Carry a network appliance and its adapter in one U of an EIA-310 rack, from the front posts only: 450 mm between posts, M6 screws on 465.1 x 31.75 mm.

Measure x from the panel's middle, y rearward from its face. The appliance (284 x 148 x 27 mm, 15 W, fanless) enters from the front and rests centred at x -51, y 57. Its rear is flat from 4.5 mm up; turned round, it has jacks from 9 mm up. Its M3 inserts lie on 186 x 84 mm about its middle; screw heads are 5.6 x 1 mm.

To its right goes an adapter, up to 120 x 65 x 35 mm, under a 25 mm strap. Its 3.2 mm lead and its plug, 9 mm thick and 34 mm long, must reach the front.

Load: 3 kg, spread. Dry room, equipment above and below. 2,000 a year; 8 mm bending die, no press tools.

With no press tools, one laser-cut blank of 1.52 mm DC01, bent, welded at the front corners and powder coated, does the whole job. A 1 mm countersink still leaves 0.52 mm of land.

The window is 285.2 mm wide and runs through the front fold, so the appliance slides in flat. Two tabs stop it. They stand 7 mm above the floor: high enough to meet the flat of its case, 2 mm below reversed jacks, and long enough for the die.

Each wall meets the panel by a foot and a horn, because the ear takes the metal between them in the blank. Welded, they keep the fold from opening. The floor rises 0.5 degrees, 1.9 mm at the rear, against its sag. Cut to touch the panel with the floor level, the horns would run 0.2 mm into it at this tilt, and stop the fold before the floor has its rise. So the horns are cut 0.4 mm shorter than that and the feet 0.2 mm; a 1.5 mm TIG fillet closes the 0.2 mm gap that this leaves.

A third tab and a 26 x 5 mm slot serve the adapter's strap. The plug passes a 24 mm square; its lead snaps through a 3 mm throat into a 4 mm eye. Three large openings let air through.

CAD program (CadQuery, mm):

```python
"""Tray."""

import cadquery as cq

T, R = 1.52, 1.3                    # sheet, and inside bend radius
BEND = R + T                        # outside bend radius
RELIEF, GAP = BEND + 1, 2           # depth and width of the bend reliefs
EDGE_R, CUT_R = 1, 0.8              # outer and inner corners of the blank
PANEL_W, PANEL_H = 482.6, 43.66
RACK_PITCH, RACK_SLOT = (465.1, 31.75), (10.5, 6.8)
BODY_W, DEPTH, WALL_H = 444.5, 216, 19
FOLD_W = BODY_W - 2 * RELIEF
LIP_W, LIP_D, LIP_R = 442, 10, 2
RISE = 0.5
FOLD_AXIS = (0, BEND, BEND), (1, BEND, BEND)
FOOT_Z, FOOT_H = 3, 7
HORN_Z, HORN_H, HORN_TOP, HORN_BASE = 23, 29, 5, 15
WELD_GAP = 0.2                      # closed by a 1.5 TIG fillet round each foot and horn; the beads are left off
FOOT_Y, HORN_Y = T + WELD_GAP, T + 2 * WELD_GAP     # the floor's tilt brings the horns 0.2 nearer the panel
WALL_END = [(RELIEF, FOOT_Z, 0), (FOOT_Y, FOOT_Z, 0), (FOOT_Y, FOOT_H, 0), (RELIEF, FOOT_H, CUT_R), (RELIEF, HORN_Z, CUT_R),
            (HORN_Y, HORN_Z, 0), (HORN_Y, HORN_H, 0), (HORN_TOP, HORN_H, EDGE_R), (HORN_BASE, WALL_H, 0)]     # y, z, radius
STEP_W, STEP_H = 453, 1.8           # the panel's lower edge steps up inboard of the rack slots, to leave metal for the feet
UNIT_W = 284
UNIT_D = 148
UNIT_H = 27
UNIT_X, UNIT_Y = -51, 57
STOP_GAP = 0.2                      # room for the coat: pushed home, the appliance lies over its screw holes
STOP_Y = UNIT_Y + UNIT_D / 2 + STOP_GAP
WINDOW_W, WINDOW_TOP = UNIT_W + 1.2, T + UNIT_H + 1
TAB_H = 8.5                         # below the plugs of an appliance whose ports face the rear
STOP_TABS = [(-186, STOP_Y), (33, STOP_Y)], (42, TAB_H, -1)
ADAPTER_TAB = [(176, 42)], (34, TAB_H, 1)
TABS = [(x, y, *size) for places, size in (STOP_TABS, ADAPTER_TAB) for x, y in places]
TAB_ROOM = 14                       # the opening before a tab
VENTS = [(-167.5, 172.5, 73, 51), (-59.5, 172.5, 113, 51), (UNIT_X, 55, 152, 61)]     # x, y, width, depth
VENT_R = 3
PASS_X, PASS_Y, PASS_SIDE = 129, 32, 24         # on the bench, the DC plug goes through here and forward under the panel
SLIT_W = 4.5                        # its lead follows along this slit
THROAT_W, EYE_Z = 3, 4.5            # and snaps through a throat at the fold into an eye, where it rests on metal
STRAP_SLOTS, STRAP_SLOT = [(99, 187.5), (174.5, 187.5)], (26, 5)
CORNER_HOLES, PANEL_HOLE, HOLE_D = [(x, y) for x in (-204, 204) for y in (32, 204)], (108, 24), 5
TIE_HOLES = [(143, 91), (143, 191), (150, 155), *[(x, 141.5) for x in (125.5, 143, 181.5, 190)]]
TIE_D = EYE_D = 4
INSERTS = [(x, y) for x in (-93, 93) for y in (-42, 42)]
SCREW_HOLES = [(UNIT_X + x, UNIT_Y + y) for x, y in INSERTS]
HEAD_D = 5.6
SCREW_HOLE = 3.6                    # ISO 273 coarse; a third of the sheet stays as land


def rounded(plane, places, width, height, radius, depth):
    """Rectangular plates with rounded corners, centred on the places."""
    plates = cq.Workplane(plane).pushPoints(places).rect(width, height).extrude(depth)
    return plates.edges(cq.selectors.ParallelDirSelector(plates.plane.zDir)).fillet(radius)


def folded(leg_y, leg_z, length):
    """Sheet bent once, its legs along +Y and +Z from the outer corner, half its length to each side of the YZ plane."""
    return (
        cq.Workplane("YZ", origin=(-length / 2, 0, 0))
        .polyline([(0, 0), (leg_y, 0), (leg_y, T), (T, T), (T, leg_z), (0, leg_z)]).close()
        .extrude(length)
        .edges(cq.selectors.NearestToPointSelector((0, 0, 0))).fillet(BEND)
        .edges(cq.selectors.NearestToPointSelector((0, T, T))).fillet(R)
    )


def floor_and_walls():
    """All that lies behind the front fold, drawn level."""
    side, mouth = (BODY_W - T) / 2, PASS_Y - PASS_SIDE / 2
    inside = (
        cq.Workplane("XY", origin=(0, 0, T))
        .box(BODY_W - 2 * T, DEPTH, WALL_H, centered=(True, False, False))
        .edges("|Y and <Z").fillet(R)
    )
    floor = (
        cq.Workplane("XY")
        .box(BODY_W, DEPTH - BEND, WALL_H, centered=(True, False, False))
        .edges("|Y and <Z").fillet(BEND)
        .cut(inside)
        .edges("|X and >Z and >Y").fillet(EDGE_R)
        .translate((0, BEND, 0))
    )

    # corner reliefs, the window's sill, the lead slit and the openings
    corners = [(-BODY_W / 2, 0), (BODY_W / 2, 0)]
    floor = floor.cut(rounded("XY", corners, 2 * RELIEF, 2 * RELIEF, CUT_R, WALL_H))
    floor = floor.cut(rounded("XY", [(UNIT_X, 0)], WINDOW_W, 2 * RELIEF, CUT_R, WALL_H))
    for x, y, w, d in VENTS + [(PASS_X, PASS_Y, PASS_SIDE, PASS_SIDE)]:
        floor = floor.cut(rounded("XY", [(x, y)], w, d, VENT_R, WALL_H))
    floor = (
        floor
        .polyline([(PASS_X - THROAT_W / 2, BEND), (PASS_X + THROAT_W / 2, BEND),
                   (PASS_X + SLIT_W / 2, mouth), (PASS_X - SLIT_W / 2, mouth)]).close().cutBlind(WALL_H)
        .pushPoints(STRAP_SLOTS).slot2D(*STRAP_SLOT).cutBlind(WALL_H)
        .pushPoints(CORNER_HOLES).circle(HOLE_D / 2).cutBlind(WALL_H)
        .pushPoints(TIE_HOLES).circle(TIE_D / 2).cutBlind(WALL_H)
    )
    for x, y, w, h, way in TABS:
        opening = [(x, y + way * (TAB_ROOM - BEND) / 2)]
        reliefs = [(x - (w + GAP) / 2, y), (x + (w + GAP) / 2, y)]
        floor = floor.cut(rounded("XY", opening, w + 2 * GAP, TAB_ROOM + BEND, CUT_R, WALL_H))
        floor = floor.cut(rounded("XY", reliefs, GAP, 2 * RELIEF, CUT_R, WALL_H))

    # countersunk from below
    underside = cq.Workplane(cq.Plane(origin=(0, 0, 0), xDir=(1, 0, 0), normal=(0, 0, -1)))
    floor = (
        floor.copyWorkplane(underside)
        .pushPoints([(x, -y) for x, y in SCREW_HOLES])
        .cskHole(SCREW_HOLE, HEAD_D, 90)
    )

    # foot and horn of each wall
    wall_end = (
        cq.Workplane("YZ", origin=(-T / 2, 0, 0))
        .polyline([(y, z) for y, z, r in WALL_END]).close()
        .extrude(T)
    )
    for y, z, r in WALL_END:
        if r:
            wall_end = wall_end.edges(cq.selectors.NearestToPointSelector((0, y, z))).fillet(r)
    for x in (-side, side):
        floor = floor.union(wall_end.translate((x, 0, 0)))

    # tabs, bent up out of their openings
    for x, y, w, h, way in TABS:
        tab = folded(RELIEF, h, w).edges("|Y and >Z").fillet(EDGE_R)
        if way > 0:
            tab = tab.rotate((0, 0, 0), (0, 0, 1), 180)
        floor = floor.union(tab.translate((x, y, 0)))
    return floor


# panel with its ears; window and lead slit run right through the fold
tray = rounded("XZ", [(0, PANEL_H / 2)], PANEL_W, PANEL_H, EDGE_R, -T)
tray = tray.cut(
    cq.Workplane("XZ", origin=(0, 0, PANEL_H / 2)).rarray(*RACK_PITCH, 2, 2).slot2D(*RACK_SLOT).extrude(-T)
)
tray = (
    tray
    .polyline([(-STEP_W / 2 - STEP_H, 0), (STEP_W / 2 + STEP_H, 0), (STEP_W / 2, STEP_H), (-STEP_W / 2, STEP_H)])
    .close().cutBlind(-T)
)
for z, width in ((0, FOLD_W), (PANEL_H, LIP_W)):
    reliefs = [(-(width + GAP) / 2, z), ((width + GAP) / 2, z)]
    tray = tray.pushPoints([(0, z)]).rect(width, 2 * BEND).cutBlind(-T)
    tray = tray.cut(rounded("XZ", reliefs, GAP, 2 * RELIEF, CUT_R, -T))
tray = (
    tray.cut(rounded("XZ", [(UNIT_X, 0)], WINDOW_W, 2 * WINDOW_TOP, CUT_R, -T))
    .pushPoints([(PASS_X, EYE_Z)]).circle(EYE_D / 2).cutBlind(-T)
    .pushPoints([(PASS_X, EYE_Z / 2)]).rect(THROAT_W, EYE_Z).cutBlind(-T)
    .pushPoints([PANEL_HOLE]).circle(HOLE_D / 2).cutBlind(-T)
)

# front fold, lip and floor
for start, end in ((-FOLD_W / 2, UNIT_X - WINDOW_W / 2),
                   (UNIT_X + WINDOW_W / 2, PASS_X - THROAT_W / 2),
                   (PASS_X + THROAT_W / 2, FOLD_W / 2)):
    fold = (
        cq.Workplane("XY", origin=(start, 0, BEND))
        .rect(end - start, T, centered=False)
        .revolve(90 + RISE, (0, BEND), (1, BEND))
    )
    tray = tray.union(fold)
lip = folded(LIP_D, RELIEF, LIP_W).edges("|Z and >Y").fillet(LIP_R)
tray = tray.union(lip.mirror("XY").translate((0, 0, PANEL_H)))
tray = tray.union(floor_and_walls().rotate(*FOLD_AXIS, RISE))

result = tray
```
